Cover for a garnet hopper on a moving cutting head. It keeps spray out, lies loose, and comes off by hand for filling.

The hopper's rim is 372 wide and 252 deep outside, with 80 x 80 cut off both front corners. A 3 mm back plate closes the rear, flush with the rim on top. Folding bellows begin 1 mm behind that plate. A bracket hangs 6 mm above the rim at the right rear: it covers everything from 141 right of the middle, and reaches 60 forward from the rim's rear edge. The front is free. Three air hoses cross the same corner little more than 10 mm above the rim, from about 110 right of the middle, and come about 120 forward from the rim's rear edge. The head runs at up to 25 m/min and can stop from that in 18 mm.

An M16 fitting feeds in a trickle of dry air. It sits 40 right of the middle and 52 ahead of the back plate. The air needs a way out.

The bracket rules out lifting this lid straight up, so it has to slide forward first. That settles its form: a shallow pan with flanges on the five front and side edges and none at the rear. Drawn forward about 65 mm it is free of the bracket; after about 130 mm it is free of the hoses too and can be lifted.

A rear flange would also have run into the bellows. Instead the flat top reaches back over the 3 mm plate and ends flush with it.

The flanges are 24 mm high and stand 2.5 mm clear of the rim. The lid drops on easily, spray has to climb to get in, and the dry air leaves through the same gap. Flanges that ended at their bends would leave slots of up to 5 mm open at the four front corners, and spray would reach the rim straight through them. So above the bend each flange runs on 1.6 mm at those ends, which leaves seams 0.4 mm wide inside. The seams, and the openings of up to 5 mm that remain at the bends, are welded shut; the model shows them before welding.

It is 2 mm 304, laser-cut, folded and welded. Its top lies 4 mm under the bracket. One hole of 16.3 mm takes the air fitting. Friction alone is too little to keep the lid from sliding forward when the head brakes hard: stopping from 25 m/min in 18 mm takes 4.8 m/s², a friction coefficient of 0.49, and wet steel on steel gives about 0.2. Backward, the front flange alone would stop the lid only after 2.5 mm, which is 1.5 mm into the bellows.

So four lugs of 2 mm 304, 20 wide and 10 deep, are welded under the top: two 0.5 mm behind the hopper's front wall, 60 mm either side of the middle, and two 0.5 mm ahead of the back plate, 150 mm either side. Their beads lie on the sides away from those walls. The rear lugs stand wide because the lid can also twist in its play: its rear corner then goes back 0.6 mm at most, short of the bellows, where lugs at 60 mm would let it go 1.4. The lid's front is raised 12 mm before it is drawn forward, so that the front lugs clear the rim; the bracket leaves room for 16. Hard braking is still to be tested with the lugs on.

The model, in build123d:

```python
"""Hopper lid, drawn upside down: its top lies on z = 0 with the flanges up.

x runs to the right from the middle, y forward from the back plate's front face.
"""

import math
from typing import NamedTuple
from build123d import *

UP = (0, 0, 1)
LOW = (Align.CENTER, Align.CENTER, Align.MIN)
BEND_RADIUS = {2: 2, 3: 4, 4: 5, 5: 7, 6: 9, 8: 12}  # inside, by thickness
SKIN, THICK_SKIN = 2, 3  # covers and boxes; guards and frames
PANEL_HOLE = 16.3


class Guide(NamedTuple):
    """A profile rail and its ball block."""

    width: float
    height: float
    waist: float
    pitch: float
    thread: int
    head: float
    sink: float
    top: float
    gap: float
    block: tuple  # long, steel part, wide
    holes: tuple  # along, across


GUIDE_20 = Guide(20, 17.5, 14.6, 60, 5, 9.5, 8.5, 30, 4.6, (77.5, 50.5, 44), (36, 32))
Z_PLATE_Y = 655
RISER_T = 25
SLIDE_BACK = Z_PLATE_Y - GUIDE_20.top - RISER_T
SLIDE_T = 15
SLIDE_Y = SLIDE_BACK - SLIDE_T
HOPPER_W = 372
HOPPER_FRONT = 330
HOPPER_CORNER = 80
HOPPER_BACK = SLIDE_Y - THICK_SKIN
LID_GLAND_X = 40
LID_GLAND_Y = 530
LID_LIP = 24
LID_LUG = (20, 10)  # wide, high
LID_LUG_X = (150, 60)  # from the middle: rear pair, front pair
LID_LUG_PLAY = 0.5  # to the back plate and the front wall


def shifted(path, by, closed=False):
    """The path with each leg moved to its left: by one distance, or one a leg."""
    points = [Vector(p) for p in path]
    legs = list(zip(points, points[1:] + points[:1] if closed else points[1:]))
    by = by if isinstance(by, list) else [by] * len(legs)
    lines = [(Vector(0, 0, 1).cross(b - a).normalized(), d) for (a, b), d in zip(legs, by)]
    corners = []
    for k, p in enumerate(points):
        (n, d), (m, e) = lines[k - 1 if closed or k else 0], lines[min(k, len(lines) - 1)]
        turn = n.cross(m).Z
        q = p + (Vector(d * m.Y - e * n.Y, e * n.X - d * m.X) / turn if abs(turn) > 1e-9 else n * d)
        corners.append((q.X, q.Y))
    return corners


def outline(points, inside=0, outside=0):
    """A polygon, counter-clockwise, with radii in its inside and on its outside corners."""
    with BuildSketch() as face:
        Polygon(*points, align=None)
        for a, b, c in zip(points[-1:] + points[:-1], points, points[1:] + points[:1]):
            if radius := outside if (Vector(b) - Vector(a)).cross(Vector(c) - Vector(b)).Z > 0 else inside:
                fillet(face.vertices().sort_by_distance(b)[0], radius)
    return face.sketch


def bent(path, t):
    """The section of a sheet that lies on the left of a path, with its bend radii."""
    other, r = shifted(path, t), BEND_RADIUS[t]
    with BuildSketch() as section:
        Polygon(*path, *other[::-1], align=None)
        for a, b, c, q in zip(path, path[1:], path[2:], other[1:]):
            left = (Vector(b) - Vector(a)).cross(Vector(c) - Vector(b)).Z > 0
            fillet(section.vertices().sort_by_distance(b)[0], r + t * left)
            fillet(section.vertices().sort_by_distance(q)[0], r + t * (not left))
    return section.sketch


def flap(a, b, t, length, angle=90, up=UP, spread=None):
    """A flange on a sheet's edge from a to b, which is where its bend begins on the outer face."""
    a, b, turn = Vector(a), Vector(b), math.radians(angle)
    setback, out = (BEND_RADIUS[t] + t) * math.tan(turn / 2), (b - a).cross(Vector(up)).normalized()
    section = bent([(-1, 0), (setback, 0), (setback + length * math.cos(turn), length * math.sin(turn))], t)
    extrude(Plane(a, out, a - b) * section, amount=(b - a).length, dir=(b - a).normalized())
    if spread:  # wider at its free edge, at a and at b
        way, wide, flat = out * math.cos(turn) + Vector(up) * math.sin(turn), (b - a).length, length - setback
        face = Plane(b + (out + way) * setback, a - b, (a - b).cross(way))
        extrude(face * outline([(0, 0), (wide, 0), (wide + spread[0], flat), (-spread[1], flat)]), amount=t)


def pan(points, t, flanges):
    """A sheet on z = 0 with flanges bent up: {edge: high}. The points are its outside, counter-clockwise."""
    floor = shifted(points, [(BEND_RADIUS[t] + t) * (k in flanges) for k in range(len(points))], closed=True)
    extrude(outline(floor), amount=t)
    for k, high in flanges.items():
        a, b = Vector(floor[k]), Vector(floor[(k + 1) % len(floor)])
        relief = (b - a).normalized() * (t / 2)
        flap(a + relief * ((k - 1) % len(floor) in flanges), b - relief * ((k + 1) % len(floor) in flanges), t, high)


def tight_corners(points, t, high):
    """Lengthens a pan's flanges above their bends, so that they meet in corner seams, which are welded."""
    inside, low, seam = shifted(points, t), BEND_RADIUS[t] + 1.5 * t, 0.4
    for a, b in zip(inside, inside[1:]):
        gap = (Vector(b) - Vector(a)).normalized() * (seam / 2)
        ends = [(p.X, p.Y) for p in (Vector(b) - gap, Vector(a) + gap)]
        extrude(Plane.XY.offset(low) * bent(ends, t), amount=high - low)


def box(x, y, z, mode=Mode.ADD):
    """A block between two values on each axis; one value is a size about the origin."""
    spans = [sorted(v) if isinstance(v, tuple) else (-v / 2, v / 2) for v in (x, y, z)]
    with Locations(tuple((a + b) / 2 for a, b in spans)):
        Box(*(b - a for a, b in spans), mode=mode)


def rod(d, z0, z1, place=None, mode=Mode.ADD):
    with Locations((place or Pos()) * Pos(0, 0, min(z0, z1))):
        Cylinder(d / 2, abs(z1 - z0), align=LOW, mode=mode)


def bore(d, z0, z1, place=None):
    rod(d, z0, z1, place, Mode.SUBTRACT)


def hopper_plan():
    half, deep = HOPPER_W / 2, HOPPER_BACK - HOPPER_FRONT
    left = [(-half, 0), (-half, HOPPER_CORNER - deep), (HOPPER_CORNER - half, -deep)]
    return left + [(-x, y) for x, y in left[::-1]]


rim = [(x, -y) for x, y in shifted(hopper_plan(), -2 * SKIN - 0.5)][::-1]
rim[0], rim[-1] = (rim[0][0], -THICK_SKIN), (rim[-1][0], -THICK_SKIN)
with BuildPart() as lid:
    pan(rim, SKIN, dict.fromkeys(range(5), LID_LIP))
    tight_corners(rim, SKIN, LID_LIP)
    lug_y = LID_LUG_PLAY, HOPPER_BACK - HOPPER_FRONT - 2 * SKIN - LID_LUG_PLAY
    for x, y in zip(LID_LUG_X, lug_y):  # welded lugs inside the rim hold the lid when the head brakes
        for s in (-1, 1):
            box((s * x - LID_LUG[0] / 2, s * x + LID_LUG[0] / 2), (y, y + SKIN), (SKIN, SKIN + LID_LUG[1]))
    bore(PANEL_HOLE, 0, SKIN, Pos(LID_GLAND_X, HOPPER_BACK - LID_GLAND_Y))

result = lid.part
```
